Chips settle in the flat box on top of our router's head, because the air slows down there. The box is 306 mm wide and 107 mm high inside. Air enters through a 114 mm hole in the floor and leaves through a 94 mm hole in the roof, 620 mm away between centres. Take the inlet's centre as datum and the line to the outlet as axis. A 36 mm post stands 156 mm along it and 94 mm to one side. The box's walls are at least 77 mm from either hole's centre. At 600 m³/h the air must keep above 20 m/s between the holes. Design one wall of a channel; two identical ones, facing each other, complete it. They are welded to the floor before the roof goes on. 240 a year.

In the open box the air moves at only 5 m/s. Two walls 72 mm apart and 106.5 mm high leave 7670 mm², which gives 21.7 m/s over the middle 400 mm. Round the holes the channel must be wider and the air slows to about 13 m/s, so the target is missed there; whether chips settle has to be tested. The slopes as drawn end only 110 mm from each centre, well past the holes' rims. They must be steepened to 45 degrees, to run from 60 mm off the axis at 23 mm from each centre to 36 mm off it at 47 mm. They then clear the inlet by 1.7 mm, and the channel is 72 mm wide from rim to rim, which keeps 21.7 m/s there. Over the holes themselves the air stays slower, so the test is still needed.

Each wall is a strip of 1.5 mm DC01, laser-cut and bent six times. At both ends it steps out to 60 mm from the axis, past the 57 mm radius of the inlet, and 20 degree slopes lead into the narrow part. The ends then turn in and close the channel behind the holes, with 0.5 mm between the two halves. The strip is the same at both ends, so one part serves both sides. It passes the post with 38 mm to spare. The height leaves 0.5 mm under the roof, so that the roof can seat.

CAD program (CadQuery, mm):

```python
"""Baffle. One wall of the dust's channel from the duct to the outlet.

The origin lies on the box's floor, midway between the holes: 310 mm along the axis from the inlet's centre. X runs along the axis, and Z up.
"""

import cadquery as cq

THIN_T = 1.5
HEAD_T = 3
HEAD_Y = 170
DUST_X, DUST_Y = 3920, HEAD_Y + 40
CAP_H = 110
OUTLET_X = 4530
OUTLET_Y = HEAD_Y - 70
CHANNEL_W, CHANNEL_END = 72, 60
Z = cq.Vector(0, 0, 1)
CHANNEL = cq.Vector(OUTLET_X - DUST_X, OUTLET_Y - DUST_Y, 0)


def strip(path, t, height):
    """A bent sheet, standing on its edge: the path is one face, and the metal lies to its left."""
    path = [cq.Vector(x, y, 0) for x, y in path]
    ways = [(b - a).normalized() for a, b in zip(path, path[1:])]
    lefts = [Z.cross(w) for w in ways]
    other = [p + (a + b) * (t / (1 + a.dot(b))) for p, a, b in zip(path, lefts[:1] + lefts, lefts + lefts[-1:])]
    body = cq.Workplane("XY").polyline([(p.x, p.y) for p in path + other[::-1]]).close().extrude(height)
    for k in range(1, len(path) - 1):
        inner, outer = (other[k], path[k]) if ways[k - 1].cross(ways[k]).z > 0 else (path[k], other[k])
        for p, r in [(inner, t), (outer, 2 * t)]:
            body = body.edges(cq.selectors.NearestToPointSelector((p.x, p.y, height / 2))).fillet(r)
    return body


mouth = CHANNEL.Length / 2
half = [(mouth - 110, CHANNEL_W / 2), (mouth - 45, CHANNEL_END), (mouth + CHANNEL_END, CHANNEL_END), (mouth + CHANNEL_END, 0.25)]

result = strip([(-u, v) for u, v in half[::-1]] + half, THIN_T, CAP_H - HEAD_T - 0.5)
```
